Design the outer side plate of a two-wheeled robot, which is also its feet. From the axle, y is rearward and z up.

- It lies on a green plate that must show as a band. That plate's front edge is 32.7 from the axle, leaning back 14°; its rear edge is at y = 36.4, leaning back 11°; its top is at z = 32.5.
- Base, 3 thick, at z = -18.7: tabs 8 long at y = ±14, reaching 5.8 from the green plate's inside face; M2 screws at y = -29.5 and 27.5.
- A 4 mm screw head stands on the green plate at y = 16.1, z = 15.1.
- The wheel, 56 across, runs 4.2 outside the green plate. Its horn sweeps a radius of 16.4, and the screw tips come within 1.2 of the green plate.

The feet slide at the front with about 0.14 N each. At the rear they only catch a backward tip, and must stay clear at the foot of a 3° ramp. 20,000 a year.

The wheel leaves 4.2 beside the green plate, so 3 mm sheet fits with 1.2 to spare. White acrylic, laser-cut, gives feet, band and openings in one profile.

The front foot's sole is 26.7 below the axle, a little less than the wheel's radius, so the wheels always carry. The robot then rests about 2° nose-down on a toe rounded to R5, which slides. The rear skid, about 19 behind the axle, stands 1.8 off the floor. A 3° ramp takes up 19 x tan 3° = 1.0 of that.

The green shows through an arched slot about 3 wide, which ends at the two M2 screws. From the side, the wheel hides nearly all of the slot's upper front quarter, whose outer edge is only 28 to 29 from the axle; the band shows below and behind that. The panel inside the slot stands on a neck 44 wide, of which the base's slots and the horn's hole take about half. A 35 mm hole clears the horn and its screw tips, which would otherwise strike the plate. A 5 mm hole clears the screw head, and two slots take the base's tabs.

CAD program (build123d, mm):

```python
"""Outer plate, flat on z = 0. Sketch x is the names' y, rearward from the axle; sketch y is their z, up from the front foot's sole, so the axle is at 26.7."""

import math
from build123d import *

SHEET = 3  # chassis and wheels: extruded acrylic to ISO 7823-2, 2.85 to 3.15, which every slot takes
PLAY = 0.2  # in tab and slot joints
RELIEF = 0.5  # radius in the corners of slots
M2_CLEAR = 2.2
AXLE_Z = 26.7  # the wheels reach below the feet, so that they always carry
LEAN = 14  # of the nose, and of the frame that places the screw head on the green plate
NOSE = 32.7  # from the axle, square to the nose
TOP_Z = 59.2
ARCH_R = 34
TAIL_Y = 31.2  # where the rear edge would meet z = 0
TAIL_LEAN = 11
TAIL_R = 13
TAIL_Z = 7  # where the rear edge turns toward the skid
SILL_Z = 4  # lower edge between the feet
TOE_R = 5
INNER_TOE_R = 3
HEEL_Y = -21
SKID_Y = (16.5, 20.5)  # sole of the rear skid
SKID_Z = -0.2  # 1.8 above the floor, so that the wheels keep their load at a mat's edge or a ramp's foot
FOOT_RUN = 4
EDGE_R = 1
RIM = 4.3  # white band outside the arched slot
TAIL_RIM = 5
STRIPE = 3  # width of the arched slot
STRIPE_R = 6.5
STRIPE_Z = 9.4
PANEL_LEAN = 10
NECK_Y = (-23, 21)  # the panel's root, between the ends of the slot
NECK_SLANT = 1.2
HORN_ROOM_D = 35  # for the horn and its screw tips
HEAD_ROOM_D = 5  # for the screw head that stands on the green plate
BASE_Z = 6.5
SIDE_SCREW_Y = (-29.5, 27.5)
SIDE_SCREW_Z = BASE_Z + SHEET / 2
SIDE_TAB_Y = (-14, 14)
TAB = 8  # length of a tab
TIE_Y = 12  # that screw head, behind the axle in the leaning frame; UPPER_Z is its height there
SERVO_L = 23.2
SERVO_W = 12.5
SERVO_END = SERVO_W / 2  # from the output to the near end
UPPER_Z = SERVO_L - SERVO_END + (SHEET + PLAY) / 2


def tan(degrees):
    return math.tan(math.radians(degrees))


def cos(degrees):
    return math.cos(math.radians(degrees))


def sin(degrees):
    return math.sin(math.radians(degrees))


def nose(z, inset=0, lean=LEAN):
    """The point at height z on the front edge."""
    return (z - AXLE_Z) * tan(lean) - (NOSE - inset) / cos(lean), z


def tail(z, inset=0):
    """The point at height z on the rear edge."""
    return TAIL_Y - inset + z * tan(TAIL_LEAN), z


def by_axle(back, up):
    """The side-view point that lies so far behind the axle and so far above it, in a frame that leans back by LEAN."""
    return back * cos(LEAN) + up * sin(LEAN), AXLE_Z - back * sin(LEAN) + up * cos(LEAN)


def outline(*corners):
    """A sketch through corners (x, y) or (x, y, radius), given anticlockwise."""
    with BuildSketch() as sketch:
        Polygon(*[corner[:2] for corner in corners], align=None)
        for x, y, radius in [corner for corner in corners if len(corner) == 3]:
            fillet(sketch.vertices().sort_by_distance((x, y, 0))[0], radius)
    return sketch.sketch


def slot(length):
    """The slot for a tab of this length, with relieved corners."""
    with BuildSketch() as sketch:
        Rectangle(length + PLAY, SHEET + PLAY)
        with GridLocations(length + PLAY, SHEET + PLAY - 2 * RELIEF, 2, 2):
            Circle(RELIEF)
    return sketch.sketch


step_z, inset, tail_inset = STRIPE_Z + STRIPE, RIM + STRIPE, TAIL_RIM + STRIPE
with BuildPart() as plate:
    extrude(outline((*nose(0), TOE_R), (HEEL_Y, 0, EDGE_R), (HEEL_Y + FOOT_RUN, SILL_Z, EDGE_R),
                    (SKID_Y[0] - FOOT_RUN, SILL_Z, EDGE_R), (SKID_Y[0], SKID_Z, EDGE_R), (SKID_Y[1], SKID_Z, INNER_TOE_R),
                    (*tail(TAIL_Z), INNER_TOE_R), (*tail(TOP_Z), TAIL_R), (*nose(TOP_Z), ARCH_R)), SHEET)
    with BuildSketch():  # the arched slot, which runs round the panel and ends at the two screws
        add(outline(nose(STRIPE_Z, RIM), tail(STRIPE_Z, TAIL_RIM),
                    (*tail(TOP_Z - RIM, TAIL_RIM), STRIPE_R), (*nose(TOP_Z - RIM, RIM), ARCH_R - RIM)))
        add(outline((NECK_Y[0], STRIPE_Z), (NECK_Y[1], STRIPE_Z), (NECK_Y[1] + NECK_SLANT, step_z), tail(step_z, tail_inset),
                    (*tail(TOP_Z - inset, tail_inset), STRIPE_R - STRIPE), (*nose(TOP_Z - inset, inset, PANEL_LEAN), ARCH_R - inset),
                    nose(step_z, inset, PANEL_LEAN), (NECK_Y[0] - NECK_SLANT, step_z)), mode=Mode.SUBTRACT)
        with Locations(*[(y, SIDE_SCREW_Z + M2_CLEAR / 2) for y in SIDE_SCREW_Y]):
            SlotCenterToCenter(M2_CLEAR, M2_CLEAR, rotation=90)
    extrude(amount=SHEET, mode=Mode.SUBTRACT)
    with BuildSketch():
        with Locations((0, AXLE_Z)):
            Circle(HORN_ROOM_D / 2)
        with Locations(by_axle(TIE_Y, UPPER_Z)):
            Circle(HEAD_ROOM_D / 2)
        with Locations(*[(y, SIDE_SCREW_Z) for y in SIDE_TAB_Y]):
            add(slot(TAB))
    extrude(amount=SHEET, mode=Mode.SUBTRACT)

result = plate.part
```
